An empty walking frame hangs between two arms of a wheeled stand, and this part joins one arm to the frame's hip plate. Take the midpoint between the two M6 fixing screws as datum: they sit 24 mm fore and aft of it, on a flat that ends 33 mm to each side and 27 mm above. Four countersunk screw heads lie flush in the same flat, 24 mm fore and aft and 16 mm above and below. The arm ends in a 30 mm square steel tube with 2 mm walls, square to the flat, its axis 6 mm above the datum. The part carries about 100 N, up to 170 mm from the stand's post, indoors. Four are needed a year, and the frame must come away by undoing only the two M6 screws.

The arm pulls on the joint with 100 N x 170 mm = 17 Nm, which is little for a steel plate, so the tube and the screws settle the shape. I cut it by laser from 5 mm S235, which welds readily to the square tube, and paint the two together.

The plate is 66 x 54 mm, as wide as the flat and level with its top edge, with 3 mm corners. Two 6.6 mm holes, 48 mm apart, take the M6 screws. A cap head 10 mm across then clears the side of the tube by 4 mm, which leaves room for the weld and the key. The plate has no other holes: it lies over the four flush heads, so the frame's own fixing stays tight when the stand comes off.

CAD program (CadQuery, mm):

```python
"""Arm flange. Has two screws of its own, so that the machine leaves the stand in one piece."""

import cadquery as cq

FLANGE_T = 5
BAND_Z = 1141
BAND_W = 54
BASE_W = 66
FLANGE_BOLTS = [(y, BAND_Z) for y in (-24, 24)]
CLEAR = {3: 3.4, 4: 4.5, 5: 5.5, 6: 6.6, 8: 9}


def bolt_plate(width, thickness, holes=()):
    plate = cq.Workplane("XY").rect(width, BAND_W).extrude(thickness).edges("|Z").fillet(3)
    if holes:
        bolts = (
            cq.Workplane("XY")
            .pushPoints([(y, z - BAND_Z) for y, z in holes])
            .circle(CLEAR[6] / 2)
            .extrude(thickness)
        )
        plate = plate.cut(bolts)
    return plate


flange = bolt_plate(BASE_W, FLANGE_T, FLANGE_BOLTS)

result = flange
```
